This part joins a drone's leg to its hinge, and a sliding nut swings it. Datum: the hinge axis.

- Side plates 20 mm apart; an 8 mm pin in two bushes, 10 mm outside, with 0.9 mm flanges.
- Where the leg passes, the plates end within 19 mm of the axis. The post behind them stands 22 mm inboard of it.
- The leg stands 22.5 degrees out from plumb and rises by 65.
- The nut slides vertically, 12 mm inboard, from 17 above the axis (leg down) to 13 below (leg up). Its body is 7.8 mm wide; tenons 6 thick and 11 tall, fully rounded above and below, run from it into slots in both plates.
- A fixed 6 mm pin crosses at radius 12, 60 degrees above the outboard horizontal.
- The leg's 20 mm tube, with the 2 mm rim of its end plug, ends 27 mm from the axis. A 5 mm cross pin at 50 runs square to the hinge axis.

Landing turns the leg outward with 42 N m. It must stay locked, up and down, without loading the nut's screw. 120 a year.

The nut drives a notch, 11.2 mm wide for the 11 mm tenons. At each end of the stroke it slides on past the notch, behind a horn whose flat then lies parallel to its travel. The leg can push on the tenons, but not along the screw.

Landing presses the horn that locks the leg down with 42 N m / 16.7 mm = 2.5 kN. Over 4.4 x 9.8 mm that is 58 MPa, which 7075 bears without denting. A curved slot round the fixed pin stops the leg the other way.

The upper part is a fork 18 mm wide, so with both flanges it has 0.2 mm of play between the plates. Its 8.2 mm gap lets the nut's body through. Below, a round socket of 24 mm takes the tube 31 mm deep, with the cross hole near its mouth.

It is milled from solid: socket on end, cam from both sides, and the fork opened last, while the block is still stiff.

The part in FreeCAD (millimetres):

```python
"""Trunnion. The leg's socket and its forked cam; the leg runs toward -z from the pivot.

The nut's tenons drive the notch, and at each end of the stroke slide on behind a horn. Its flat then lies along the screw, which so takes none of the leg's load:
a 2 g landing at 19 kg presses horn, tenons and plates together with 2.5 kN, or 58 MPa on the horn. The ends of the arc meet the stop pin, which holds the leg the other way."""

import math
import FreeCAD as App
import Part
from FreeCAD import Vector

LEAD_IN = 0.5
SPLAY = 22.5
RETRACT = 65
SCREW_X = -12
BUSH_D = 10
TENON = (6, 11)
SLIDE_FIT = 0.05
LOCK_X = SCREW_X + TENON[0] / 2 + SLIDE_FIT
STOP_PIN_D = 6
STOP_PIN_R = 12
STOP_PIN_ANGLE = 60
LEG_SWING = RETRACT + 0.3  # to the stop pin, just past where the nut locks the leg
FORK_W, FORK_GAP, FORK_ROOT, FORK_R, TRUNNION_NECK = 18, 8.2, 10, 1.5, 16
NOTCH_W, NOTCH_ROOT, DOWN_HORN, UP_HORN, HORN_R = TENON[1] + 0.2, 8.5, 19.5, 17, 2
LEG_SOCKET_D, LEG_SOCKET_FROM, LEG_SOCKET_TO, STRUT_SEAT, THUMB_S = 24, 22, 58, 27, 50
THUMB_PIN_D = 5
STRUT_D = 20
STRUT_FLOOR = STRUT_SEAT - 0.1


def polar(r, angle):
    return r * math.cos(math.radians(angle)), r * math.sin(math.radians(angle))


def outline(*corners):
    """A face in the XZ plane through (x, z) or (x, z, radius) corners."""
    points, ends = [Vector(c[0], 0, c[1]) for c in corners], []
    for k, corner in enumerate(corners):
        p, r = points[k], corner[2] if len(corner) > 2 else 0
        if not r:
            ends.append((p, None, p))
            continue
        a, b = (points[k - 1] - p).normalize(), (points[(k + 1) % len(points)] - p).normalize()
        half = a.getAngle(b) / 2
        ends.append((p + a * (r / math.tan(half)), p + (a + b).normalize() * (r / math.sin(half) - r), p + b * (r / math.tan(half))))
    edges = []
    for (first, middle, last), following in zip(ends, ends[1:] + ends[:1]):
        if middle is not None:
            edges.append(Part.Arc(first, middle, last).toShape())
        edges.append(Part.LineSegment(last, following[0]).toShape())
    return Part.Face(Part.Wire(edges))


def slot_arc(r, width, start, end):
    """A round-ended slot in the XZ plane, along an arc about the pivot."""
    def at(radius, angle):
        x, z = polar(radius, angle)
        return Vector(x, 0, z)

    inner, outer, middle = r - width / 2, r + width / 2, (start + end) / 2
    return Part.Face(Part.Wire([
        Part.Arc(at(outer, start), at(outer, middle), at(outer, end)).toShape(),
        Part.Arc(at(outer, end), at(r, end) + at(width / 2, end + 90), at(inner, end)).toShape(),
        Part.Arc(at(inner, end), at(inner, middle), at(inner, start)).toShape(),
        Part.Arc(at(inner, start), at(r, start) + at(width / 2, start - 90), at(outer, start)).toShape(),
    ]))


def extruded(face, amount):
    """Extrudes a face in the XZ plane by amount each way."""
    return face.translated(Vector(0, -amount, 0)).extrude(Vector(0, 2 * amount, 0))


def on_arm(r, across, corner, angle):
    point = App.Rotation(Vector(0, 0, 1), angle).multVec(Vector(r, across, 0))
    return point.x, point.y, corner


def bored(d, deep, lead_in, mouth, way):
    """The cutter for a flat-bottomed or through hole from its mouth."""
    hole = Part.makeCylinder(d / 2, deep, mouth, way)
    return hole.fuse(Part.makeCone(d / 2 + lead_in, d / 2, lead_in, mouth, way))


def cam_point(x, z, corner, raised):
    """Where a point beside the pivot lies on the trunnion while the leg is raised by so many degrees."""
    return on_arm(x, z, corner, -SPLAY - raised)


neck, socket, half, middle = TRUNNION_NECK / 2, LEG_SOCKET_D / 2, NOTCH_W / 2, RETRACT / 2
lip = (LOCK_X - half * math.sin(math.radians(middle))) / math.cos(math.radians(middle))
play = math.degrees(0.1 / STOP_PIN_R)

profile = outline((socket + 1, -LEG_SOCKET_TO), (socket + 1, -LEG_SOCKET_FROM), (socket - 1, -4), cam_point(*polar(STOP_PIN_R + 1, STOP_PIN_ANGLE), 0, 0),
                  cam_point(-1, DOWN_HORN, 4, 0), cam_point(LOCK_X, DOWN_HORN, 0.6, 0),
                  cam_point(lip, half, HORN_R, middle), cam_point(-NOTCH_ROOT, half, 3.2, middle), cam_point(-NOTCH_ROOT, -half, 3.2, middle), cam_point(lip, -half, HORN_R, middle),
                  cam_point(LOCK_X, -UP_HORN, 0.6, RETRACT), cam_point(-3, -UP_HORN, 4, RETRACT),
                  (-neck, -9.5, 6), (-neck, -LEG_SOCKET_FROM, 3.2), (-socket - 1, -LEG_SOCKET_FROM), (-socket - 1, -LEG_SOCKET_TO))
trunnion = extruded(profile, socket + 1)
stop_angle = STOP_PIN_ANGLE - SPLAY
slot = slot_arc(STOP_PIN_R, STOP_PIN_D + 0.2, stop_angle + play - LEG_SWING, stop_angle - play)
trunnion = trunnion.cut(extruded(slot, socket + 2))

# round socket
base = Vector(0, 0, 4 - LEG_SOCKET_FROM - LEG_SOCKET_TO)
ring = Part.makeCylinder(2 * socket, LEG_SOCKET_TO, base).cut(Part.makeCylinder(socket, LEG_SOCKET_TO, base))
trunnion = trunnion.cut(ring)

# fork and thumb pin
for y in (-1.5 * FORK_W, 0.5 * FORK_W):
    trunnion = trunnion.cut(Part.makeBox(2 * LEG_SOCKET_D, FORK_W, LEG_SOCKET_TO, Vector(-LEG_SOCKET_D, y, -LEG_SOCKET_FROM)))
gap = Part.makeBox(2 * LEG_SOCKET_D, FORK_GAP, LEG_SOCKET_TO, Vector(-LEG_SOCKET_D, -FORK_GAP / 2, -FORK_ROOT))
gap = gap.makeFillet(FORK_R, [e for e in gap.Edges if e.BoundBox.XLength > LEG_SOCKET_D])
trunnion = trunnion.cut(gap)
trunnion = trunnion.cut(Part.makeCylinder(THUMB_PIN_D / 2, 2 * LEG_SOCKET_D, Vector(-LEG_SOCKET_D, 0, -THUMB_S), Vector(1, 0, 0)))

# bushes and strut
for s in (-1, 1):
    trunnion = trunnion.cut(bored(BUSH_D, FORK_W / 2, 0.3, Vector(0, s * FORK_W / 2, 0), Vector(0, -s, 0)))
trunnion = trunnion.cut(bored(STRUT_D + 0.1, LEG_SOCKET_TO - STRUT_FLOOR, LEAD_IN, Vector(0, 0, -LEG_SOCKET_TO), Vector(0, 0, 1)))

result = trunnion.removeSplitter()
Part.show(result)
```
